A dummy spare wheel for the tail of a toy buggy. It never turns, but it must pass for a tyre on a rim at arm's length.

- Datum: middle of its underside, z up, mm.
- Below it stands a post, 4.5 across, with its top at z 4.7 and a 1.6 hole for a 2 mm tapping screw (head 3.8 across, 1.7 high).
- Two rails lie at y ±12, from x -21.9 to 11.8 (x points to the tail), with their tops at z -0.1.
- At most 50 across and 15 thick, so that the car still ends within its tyres.
- As light as possible: it sits high, behind the rear axle.
- It may be used as a handle for the 250 g car.
- Number: 100,000 a year.

Since only the top and flank show, the wheel is an open shell in ABS, moulded on its rim with the hollow side down. It is 45 mm across and 11.5 thick. Most walls are 1.2 mm; a solid disc of that size would put about 19 g at the tail.

The flank leans inwards by 0.2 mm over its height, so it draws. Thirty-six grooves make the tread. They are only about 0.4 mm deep on the flank, where the wall is 1.6 mm, and they widen upwards so the mould slips out. A sunken dish with six shallow dimples reads as the rim.

In the middle a well goes down to a 1.2 mm floor at z 4.7, which rests on the post. The well is 4.6 mm wide and its floor lies 2.8 mm below the dish, so the screw's head disappears. The shell's edge at z 0 passes just over the rails near x -18, where they catch it when someone presses down. At the tail it crosses their line near x 18, about 6 mm past their ends, so they can't catch it there: with the edge alone, a push on the rear would tip the wheel on its post and pull at the screw with more than eight times its force. So the shell has a ring rib inside, 31 mm across, 0.8 mm thick at the crown and 0.6 mm at its foot, which reaches down to z 0. It crosses the rails at x ±9.8, where they catch it, and the same push then pulls at the screw with only about 1.3 times its force (12.7 mm of overhang against 9.8 mm). The rib adds about 0.7 g.

The part in CadQuery (millimetres):

```python
"""Mock spare."""

import cadquery as cq

SKIN = 1.2
CLEAR = 2.2
SPOKES = 6
SPARE_R = 22.5
SPARE_H = 11.5
SPARE_GROOVES = 36
SPARE_SEAT = 4.7


def turned(points, angle=360):
    """Revolves a profile of (r, z) about z."""
    return cq.Workplane("XZ").polyline(points).close().revolve(angle, (0, 0, 0), (0, 1, 0))


def make_spare_wheel():
    r, h, t, dish = SPARE_R, SPARE_H, SKIN, SPARE_H - 2.8
    spare = turned([(CLEAR / 2, SPARE_SEAT), (CLEAR / 2, SPARE_SEAT + t), (2.3, SPARE_SEAT + t), (2.4, dish), (10, dish), (10.6, h - 0.7), (12.6, h - 0.7), (12.9, h - 1.1),
                    (15, h - 0.2), (18, h), (r - 2.2, h - 0.5), (r - 0.8, h - 1.5), (r - 0.2, h - 3), (r, 0),
                    (r - t - 0.4, 0), (r - t - 0.55, h - 3.3), (r - 2.8, h - t - 0.7), (18, h - t), (15, h - t - 0.3), (11.7, h - t - 1.1), (11, dish - t), (3.6, dish - t), (3.5, SPARE_SEAT)])
    spare = spare.union(turned([(15.2, 0), (15.8, 0), (15.9, h - t), (15.1, h - t)]))  # ring rib that the carrier's rails catch, at the tail too
    groove = turned([(r - 0.4, -0.5), (r - 0.6, h - 3.1), (r - 1.2, h - 1.8), (r - 2.4, h - 0.9), (r - 4.4, h - 0.4), (r - 4.4, h + 1), (r + 1, h + 1), (r + 1, -0.5)], 8)
    groove = groove.intersect(
        cq.Workplane("YZ").workplane(offset=r - 6)
        .polyline([(1, -0.5), (1.8, -0.5), (2, h + 1), (0.8, h + 1)]).close()
        .extrude(8)
    )
    grooves = (
        cq.Workplane("XY")
        .polarArray(0, 1.4, 360, SPARE_GROOVES)
        .eachpoint(lambda loc: groove.val().moved(loc))
    )
    spare = spare.cut(grooves)
    dimples = (
        cq.Workplane("XY", origin=(0, 0, dish - 0.25))
        .polarArray(7, 0, 360, SPOKES)
        .circle(1.6)
        .extrude(0.5)
    )
    return spare.cut(dimples)


result = make_spare_wheel()
```
